Design the roof of a robot vacuum's lidar turret. Heights are above the floor, radii from the turret's axis.

- It stands on a collar whose top is at 75.6 mm. The collar is 1.6 mm thick and has three 2.5 mm holes at radius 31, at 90, 210 and 330 degrees, for 2.2 by 6.5 mm thread-forming screws from below.
- A ring-shaped window, 71.6 mm outside and about 34 mm in inner radius, ends at 91 mm. The cap covers and centres its upper edge.
- The lidar head turns inside: radius 25.5, top at 87 mm. Hide as little of its view as possible.
- The top takes a flush decorative plate, a rounded square 71 mm across and 0.5 thick.
- Furniture can catch the cap's edge; the wheels then push with up to 35 N.
- Overall height: 105 mm at most.
- 300,000 a year.

The window is thin, so the cap shouldn't hang on it. Three pillars moulded under the cap carry the load down to the collar.

They are 4.8 mm thick at the top and 4.4 at the foot, and each hides about 9 degrees. They clear the turning head by more than 3 mm. At 35 N, shared by three over 15.4 mm, the hollow foot sees about 22 MPa even if the window carries nothing. PC-ABS bears that and gives a good visible surface. Each screw bites 4.9 mm.

The roof is a rounded square, 76 mm across, to follow the plate. It is widest 1.5 mm above its lower edge, and the mould parts there. Above that it leans in by 22 degrees, toward the plate. A bore of 72.1 mm takes the window with about 0.25 mm of play.

The plate lies in a recess 0.5 mm deep, over 2 mm of roof. The top is at 93.5 mm.

CAD program (build123d, mm):

```python
"""Turret cap."""

import math
from build123d import *

HEIGHT = 93.5
DRAFT = 0.7
CAP_HALF = 38
CAP_Z = 87.8
TURRET_R = 36
PILLARS = [(31 * math.cos(math.radians(a)), 31 * math.sin(math.radians(a))) for a in (90, 210, 330)]
SMALL_PILOT = 1.7
SMALL_BOSS = 4.6


def disc(d, *centres):
    with BuildSketch() as s:
        with Locations(*(centres or [(0, 0)])):
            Circle(d / 2)
    return s.sketch


def squircle(a, b=None, at=(0, 0), full=0.78, corner=0.7):
    """The rounded square of the cap and its recess: four flat arcs, blended at the corners."""
    b, (x, y) = b or a, at
    corners = [(x + i * full * a, y + j * full * b) for i, j in ((1, -1), (1, 1), (-1, 1), (-1, -1))]
    with BuildSketch() as s:
        with BuildLine():
            for k, middle in enumerate([(x + a, y), (x, y + b), (x - a, y), (x, y - b)]):
                ThreePointArc(corners[k], middle, corners[(k + 1) % 4])
        make_face()
        fillet(s.vertices(), corner * min(a, b))
    return s.sketch


def prism(sketch, a, b, draft=None, along="z"):
    """The sketch drawn from level a to level b, narrowing by draft. Along x a sketch is (y, z), along y it is (x, z)."""
    plane, sign = {"x": (Plane.YZ, 1), "y": (Plane.XZ, -1), "z": (Plane.XY, 1)}[along]
    base, way = plane.offset(sign * a), plane.z_dir * math.copysign(1, sign * (b - a))
    draft = (DRAFT if abs(b - a) > 3 else 0) if draft is None else draft
    bodies = []
    for face in sketch.faces():
        body = extrude(base * face, amount=abs(b - a), dir=way, mode=Mode.PRIVATE).solid()
        sides = [f for f in body.faces() if abs(f.normal_at().dot(way)) < 1e-3]
        bodies.append(body.draft(sides, Plane(base.origin, z_dir=way), draft) if draft else body)
    return Part(Compound(bodies).wrapped)


def pad(sketch, a, b, draft=None, along="z"):
    add(prism(sketch, a, b, draft, along))


def pocket(sketch, a, b, draft=None, along="z"):
    add(prism(sketch, a, b, draft, along), mode=Mode.SUBTRACT)


def pilots(d, centres, mouth, bottom, along="z"):
    """Cored holes for thread-forming screws."""
    pocket(disc(d + 0.06, *centres), mouth, bottom, 0.5, along)


with BuildPart() as p:
    pad(squircle(CAP_HALF), CAP_Z + 1.5, CAP_Z, 8)
    pad(squircle(CAP_HALF), CAP_Z + 1.5, HEIGHT, 22)
    pocket(squircle(CAP_HALF - 2.3), HEIGHT, HEIGHT - 0.5)
    pocket(disc(2 * TURRET_R + 0.1), CAP_Z, 91, 1)
    pad(disc(SMALL_BOSS + 0.2, *PILLARS), 91, 75.6)
    pilots(SMALL_PILOT, PILLARS, 75.6, 84)

result = p.part
```
